Design the right wing panel of a hand-launched survey aeroplane. Datum: leading edge on the aeroplane's centre line, at the underside; x outward, y aft, z up.

Neighbours:
- Body saddle: flat-bottomed root section, 244 mm chord, 26 mm thick, cut off at y = 212 out to x = 45
- Root rib: x = 0 to 2
- Spar: 12 mm tube, x = 2 to 698, at y = 70, z = 15
- Incidence pin: 4 mm, to x = 30, at y = 176, z = 5.5
- Band plate: 3 mm, flush below, x = 22 to 72, y = 187 to 225, edge guard behind
- Lower skin: 3.5 mm, out to x = 804
- Servo: x = 596 to 619, y = 119 to 143, 12 mm deep, flush below; its lead runs to the root
- Aileron: x = 486 to 764, hinged 48 mm ahead of the trailing edge

Lift reaches 60 N, centred at x = 370. Area at least 0.18 m², tip within x = 950, mass under 300 g. 5,000 a year.

The mass limit shapes this panel. The shop's foam weighs 150 kg/m³, so a solid panel of 0.2 m² and 18 mm mean thickness would weigh 0.54 kg. A 3.7 mm upper skin weighs 0.2 × 0.0037 × 150 = 0.11 kg, which leaves room for ribs and edges.

The panel is moulded in bead foam with every hollow open to the underside, so one core forms them all. Ribs at least 3.6 mm thick divide two rows of cells, before and behind the spar. The foam stays solid round the servo and the incidence pin.

The spar lies in a channel with a round top and drafted sides, and carries the bending. A notch through the ribs takes the servo's lead.

The chord stays at 244 mm out to x = 480, then tapers to 225 mm before a raked tip at x = 860. The underside rises 6.5 mm over that outer part. A raised fairing at the centre blends into the body behind.

The part in build123d (millimetres):

```python
"""Right wing. It is drawn with x outward and mirrored at the end, so in the finished solid outward is -x."""

import math
from functools import cache
from typing import NamedTuple
from build123d import *

FOAM_DRAFT = 2
GLUE = 0.1  # room for glue round what is let into the foam
PLY = 3
WING_SKIN = 3.5
UPPER_SKIN = 3.7
WEB = 3.6
LAND = 4
WING_AT = (0, 0, 216)
RIB = 2
WING_ROWS = [(RIB, 0, 244, 0), (480, 0, 244, 0), (770, 31, 256, 6.5)]
TIP_ROWS = [WING_ROWS[-1], (789, 37, 257, 7), (806, 53, 258, 7.5), (821, 81, 259, 8.5), (835, 125, 260, 9.5), (848, 183, 260, 10.5), (860, 244, 260, 11.5)]
WING_PLAN = [*WING_ROWS, *TIP_ROWS[1:3]]  # as far out as the cover reaches
EDGE = 3  # trailing edges
WING_SLOPE = 0.19  # of the flat rear third of the upper side
GUARD_AT = (55, 225)
CENTRE_CUT = [(-1, 212), (45, 212), (46, GUARD_AT[1]), (66, GUARD_AT[1]), (140, 245), (140, 260), (-1, 260)]
BAND_PLATE = [(22, 187), (72, 187), (72, GUARD_AT[1]), (46, GUARD_AT[1]), (46, 212), (22, 212)]  # carries the bands' pull from the guard to the saddle
FAIRING_ROWS = [(120, 18, 17), (150, 24, 20), (180, 33, 21), (220, 44, 25)]  # y, half width, top
FAIRING_BASE = 5
SPAR_D = 12
SPAR_LONG = 696
SPAR_AT = (70, 15)
WING_RIBS = (5, 80, 175, 275, 375, 480, 586, 636, 700, 754, 802)
CELL_NOSE, CELL_TAIL, OUTER_WEB = 14, [(0, 200), (375, 200), (480, 187), (810, 200)], 104
SERVO_BAY, SERVO_BAY_REAR = 586, 158
PIN_D, PIN_LONG, PIN_AT = 4, 60, (176, WING_SKIN + 2)  # incidence pin
LEAD_Y, LEAD_Z, LEAD_WAY, LEAD_EXIT = 130, 7.5, 9, 18  # wide enough for the servo's plug
AILERON_X, AILERON_LONG, AILERON_CHORD = 625, 278, 48
SERVO_BODY, SERVO_CAP, SERVO_LUGS = (22, 23, 12), 4, (2, 32)  # a 12 g servo of the 23 x 12 class
ARM = 14
ARM_STAND = 4
HINGE_GAP = 1
END_GAP = 1.5
HORN_Y = 17
HORN_HOLE = (-14, -12)
Z_STEP = 6.4
LINK = 68


def tan(degrees):
    return math.tan(math.radians(degrees))


def box_points(u0, u1, v0, v1):
    return [(u0, v0), (u1, v0), (u1, v1), (u0, v1)]


def prism(plane, points, depth, draft=0, radius=0):
    """An outline on a plane, drawn out along its normal with draft."""
    corners = [Vector(p) for p in points]
    if sum(a.cross(b).Z for a, b in zip(corners, corners[1:] + corners[:1])) < 0:
        corners.reverse()
    face = Face(Wire.make_polygon(corners))
    if radius:
        face = face.fillet_2d(radius, face.vertices())
    way = Vector(0, 0, depth)
    return plane.location * (Solid.extrude_taper(face, way, draft) if draft else Solid.extrude(face, way))


def cells(skin, plane, outlines, wall):
    """Hollows drawn out from a plane with draft, that end one wall short of the skin and a little more at its nose."""
    inner = skin.translate(plane.z_dir * -wall + Vector(0, 1.2, 0))
    return [inner.intersect(prism(plane, outline, 40, FOAM_DRAFT, 3))[0] for outline in outlines]


def along_line(points, x):
    """The second value at x, on straight lines through the points."""
    (x0, y0, *_), (x1, y1, *_) = next((a, b) for a, b in zip(points, points[1:]) if x <= b[0])
    return y0 + (y1 - y0) * (x - x0) / (x1 - x0)


def eased(rows, count):
    """Rows at even steps, on curves through the given ones that never overshoot."""
    steps = [math.hypot(b[0] - a[0], max(abs(v - u) for u, v in zip(a[1:4], b[1:4]))) for a, b in zip(rows, rows[1:])]
    rates = [[(v - u) / h for u, v in zip(a, b)] for a, b, h in zip(rows, rows[1:], steps)]
    slopes = [rates[0], *([2 * p * q / (p + q) if p * q > 0 else 0 for p, q in zip(a, b)] for a, b in zip(rates, rates[1:])), rates[-1]]
    out = []
    for i in range(count):
        s, k = i * sum(steps) / (count - 1), 0
        while k < len(steps) - 1 and s > steps[k]:
            s, k = s - steps[k], k + 1
        t, h = s / steps[k], steps[k]
        out.append([(1 + 2 * t) * (1 - t) ** 2 * a + t * (1 - t) ** 2 * h * p + t * t * (3 - 2 * t) * b + t * t * (t - 1) * h * q for a, b, p, q in zip(rows[k], rows[k + 1], slopes[k], slopes[k + 1])])
    return out


def wing_nose(chord):
    return EDGE / 2 + 0.027 * chord


def wing_chin(x, front, rear, rise):
    """From the flat underside up to the nose."""
    nose = wing_nose(rear - front)
    return Edge.make_bezier(*((x, front + share * (rear - front), rise + z) for share, z in ((0.18, 0), (0.06, 0), (0, nose / 4), (0, nose))))


def wing_section(x, front, rear, rise):
    """A flat-bottomed cambered section, 11% thick."""
    chord = rear - front
    at = lambda share, z: Vector(x, front + share * chord, rise + z)
    nose, knee = wing_nose(chord), EDGE + 0.32 * chord * WING_SLOPE
    upper = Edge.make_bezier(at(0, nose), at(0, nose + 1 + 0.038 * chord), at(0.17, EDGE + 0.116 * chord), at(0.43, knee + 0.25 * chord * WING_SLOPE), at(0.68, knee))
    lower = wing_chin(x, front, rear, rise)
    return Wire([upper, *Wire.make_polygon([at(0.68, knee), at(1, EDGE), at(1, 0), lower @ 0], close=False).edges(), lower])


@cache
def wing_skin():
    panel = Solid.make_loft([wing_section(*row) for row in WING_ROWS], ruled=True)
    return panel.fuse(Solid.make_loft([wing_section(*row) for row in eased(TIP_ROWS, 16)]))


@cache
def wing_fairing():
    """The rise of the wing's centre into the motor hump."""
    wires = []
    for y, half, top in FAIRING_ROWS:
        left, right = Vector(half, y, FAIRING_BASE), Vector(-half, y, FAIRING_BASE)
        lift = Vector(0, 0, (top - FAIRING_BASE) * 4 / 3)
        wires.append(Wire([Edge.make_bezier(left, left * 0.92 + right * 0.08 + lift, right * 0.92 + left * 0.08 + lift, right), Edge.make_line(right, left)]))
    return Solid.make_loft(wires)


class Control(NamedTuple):
    """A control surface with its servo. The frame's x is the hinge line, y points aft, and the horn hangs toward -z."""

    datum: tuple
    frame: Plane
    hand: int  # the servo's case lies toward -x (1) or +x (-1)
    thick: float  # at the hinge
    top: float  # slopes of the taped side and of the horn's side
    bottom: float
    servo_z: float
    lean: float = tan(FOAM_DRAFT)  # of the fixed side's rear face

    @property
    def place(self):
        return Pos(self.datum) * self.frame.location

    @property
    def horn(self):
        return Pos(0, HORN_Y, HORN_Y * self.bottom - self.thick) * Rot(math.degrees(math.atan(self.bottom)), 0, 0)

    @property
    def pin(self):
        return (self.horn * Pos(0, *HORN_HOLE)).position

    @property
    def eye(self):
        z = self.servo_z - ARM
        return Vector(0, self.pin.Y - math.sqrt(LINK**2 - (self.pin.Z - z) ** 2), z)

    @property
    def axle(self):
        return Pos(-self.hand * Z_STEP / 2, self.eye.Y, self.servo_z)

    @property
    def servo(self):
        return self.axle * Rot(0, 90 - 90 * self.hand, 0)

    @property
    def arm(self):
        return self.axle * Rot(0, 0, 90 - 90 * self.hand)

    @property
    def rod(self):
        rise = math.degrees(math.asin((self.pin.Z - self.eye.Z) / LINK))
        return Pos(self.eye) * Rot(rise, 0, 0) * Rot(0, 90 - 90 * self.hand, 0)

    @property
    def tape(self):
        return Rot(-math.degrees(math.atan(self.top)), 0, 0)


def aileron_control(side):
    (x0, _, y0, z0), (x1, _, y1, z1) = WING_ROWS[1:]
    span, thick = Vector(x1 - x0, side * (y1 - y0), side * (z1 - z0)), EDGE + AILERON_CHORD * WING_SLOPE
    edge = Plane(Vector(side * x0, y0, z0) + span * (side * (AILERON_X - x0) / (x1 - x0)), x_dir=span, z_dir=span.cross(Vector(0, 1, 0)))
    frame = Plane(edge.from_local_coords((0, -AILERON_CHORD, thick)), x_dir=edge.x_dir, z_dir=edge.z_dir)
    return Control(WING_AT, frame, side, thick, WING_SLOPE, 0, SERVO_BODY[2] / 2 - thick)


LEFT = aileron_control(1)
SERVO_TOP = -ARM_STAND - SERVO_CAP
SERVO_FOOT = SERVO_TOP - SERVO_BODY[0]
SERVO_REAR = SERVO_BODY[2] / 2
SERVO_FRONT = SERVO_REAR - SERVO_BODY[1]
SERVO_LUG_X = SERVO_TOP - 5


def servo_pocket(control, extra=0):
    """Room for the case, its lugs and the swing of the arm."""
    ear, swing, room = (SERVO_LUGS[1] - SERVO_BODY[1]) / 2, 13, 0.2 + extra
    lug = (SERVO_LUG_X - SERVO_LUGS[0] - 1 - room, SERVO_LUG_X + 1 + room)
    half = lambda y, way: [(SERVO_FOOT - room, y + way * room), (lug[0], y + way * room), (lug[0], y + way * (ear + room)), (lug[1], y + way * (ear + room)), (lug[1], y + way * room), (SERVO_TOP + 2 - extra, y + way * room)]
    rear, front = half(SERVO_REAR, 1), half(SERVO_FRONT, -1)
    arm = [(rear[-1][0], swing + extra), (6 + extra, swing + extra), (6 + extra, SERVO_FRONT - room)]
    outline = [(control.hand * x, -y) for x, y in rear + arm + front[-2::-1]]
    floor = Plane((0, 0, SERVO_BODY[2] / 2 + extra), x_dir=(1, 0, 0), z_dir=(0, 0, -1))
    return control.frame.location * control.axle * prism(floor, outline, 18, -FOAM_DRAFT)


def surface_gap(control, x0, x1):
    """The cut-out for a control surface, with the fixed side's draft."""
    return control.frame.location * prism(Plane((0, 0, 3), x_dir=(1, 0, 0), z_dir=(0, 0, -1)), box_points(x0 - END_GAP, x1 + END_GAP, -70, HINGE_GAP / 2 - 3 * tan(FOAM_DRAFT)), 20, -FOAM_DRAFT)


def slot_for_rod(y, z, diameter, x0, x1, open_to=-12):
    """A channel from below, round at its top."""
    r = diameter / 2 + GLUE
    spread = r + (z - open_to) * tan(FOAM_DRAFT)
    corners = [(x0, y - r, z), (x0, y - spread, open_to), (x0, y + spread, open_to), (x0, y + r, z)]
    outline = Wire([*Wire.make_polygon(corners, close=False).edges(), Edge.make_three_point_arc(corners[-1], (x0, y, z + r), corners[0])])
    return Solid.extrude(Face(outline), (x1 - x0, 0, 0))


def under_wing(lift):
    """All below the underside of a panel, raised by lift."""
    wires = []
    for x, front, rear, rise in ((-40, *WING_ROWS[0][1:]), *WING_PLAN[1:]):
        chin = wing_chin(x, front, rear, rise + lift)
        corners = [chin @ 1, (x, -60, (chin @ 1).Z), (x, -60, -40), (x, 320, -40), (x, 320, rise + lift), chin @ 0]
        wires.append(Wire([chin, *Wire.make_polygon(corners, close=False).edges()]))
    return Solid.make_loft(wires, ruled=True)


def cover_room(gap):
    """The recess for the lower skin, which closes the spar's channel and the cells."""
    end, kink, margin = WING_RIBS[-1] + LAND - WEB / 2 + gap, WING_ROWS[1][0], LAND + gap
    front = [(x, along_line(WING_PLAN, x) + CELL_NOSE - margin) for x in (-5, kink, WING_RIBS[-2], end)]
    step = WING_RIBS[1] + WEB / 2 - margin
    rear = [(x, along_line(CELL_TAIL, x) + margin) for x in (end, kink, CELL_TAIL[1][0], step)]
    notch = [(x, BAND_PLATE[0][1] - LAND + gap) for x in (step, -5)]
    return prism(Plane.XY.offset(-3), front + rear + notch, 24, FOAM_DRAFT).intersect(under_wing(WING_SKIN))[0]


def wing_cells():
    """Two rows, before and behind the spar; the servo and the incidence pin keep solid foam round them."""
    outlines = []
    for left, right in zip(WING_RIBS, WING_RIBS[1:]):
        x0, x1 = left + WEB / 2, right - WEB / 2
        web, half = (SPAR_AT[0], SPAR_D / 2 + WEB) if left < SPAR_LONG else (OUTER_WEB, WEB / 2)
        start = SERVO_BAY_REAR if left == SERVO_BAY else web + half
        tail = (lambda x: PIN_AT[0] - 2 * PIN_D) if left < PIN_LONG / 2 else (lambda x: along_line(CELL_TAIL, x))
        outlines.append([*((x, along_line(WING_PLAN, x) + CELL_NOSE) for x in (x0, x1)), (x1, web - half), (x0, web - half)])
        outlines.append([(x0, start), (x1, start), (x1, tail(x1)), (x0, tail(x0))])
        if left == SERVO_BAY:
            outlines.append(box_points(x0, x1, web + half, OUTER_WEB + LAND))
    return cells(wing_skin(), Plane.XY.offset(-1), outlines, UPPER_SKIN)


def lead_way():
    """Notches in the ribs, from the servo's foot to the root; the lead is laid in them before the cover goes on."""
    end = (LEFT.frame.location * LEFT.servo * Pos(SERVO_FOOT + 2, 0, 0)).position.X
    return slot_for_rod(LEAD_Y, LEAD_Z + 1, LEAD_WAY, LEAD_EXIT, end)


def band_plate_room():
    (x0, y0), (x1, _), (_, y1), *_ = BAND_PLATE
    return prism(Plane.XY.offset(-1), box_points(x0 - 2 * GLUE, x1 + 2 * GLUE, y0 - 2 * GLUE, y1 + 5), PLY + 1, FOAM_DRAFT)


@cache
def wing_hollows():
    """All that is moulded into a panel from below."""
    return [
        surface_gap(LEFT, -AILERON_LONG / 2, AILERON_LONG / 2),
        cover_room(GLUE),
        slot_for_rod(*SPAR_AT, SPAR_D, -5, RIB + SPAR_LONG + GLUE),
        slot_for_rod(*PIN_AT, PIN_D, -5, PIN_LONG / 2 + 1),
        servo_pocket(LEFT),
        lead_way(),
        band_plate_room(),
        *wing_cells(),
    ]


@cache
def wing_panel():
    with BuildPart() as part:
        add(wing_skin())
        add(wing_fairing().split(Plane.YZ.offset(RIB)))
        add(prism(Plane.XY.offset(-5), CENTRE_CUT, 40), mode=Mode.SUBTRACT)
        for hollow in wing_hollows():
            add(hollow, mode=Mode.SUBTRACT)
    return part.part


with BuildPart() as part:
    add(wing_panel().mirror(Plane.YZ))

result = part.part
```
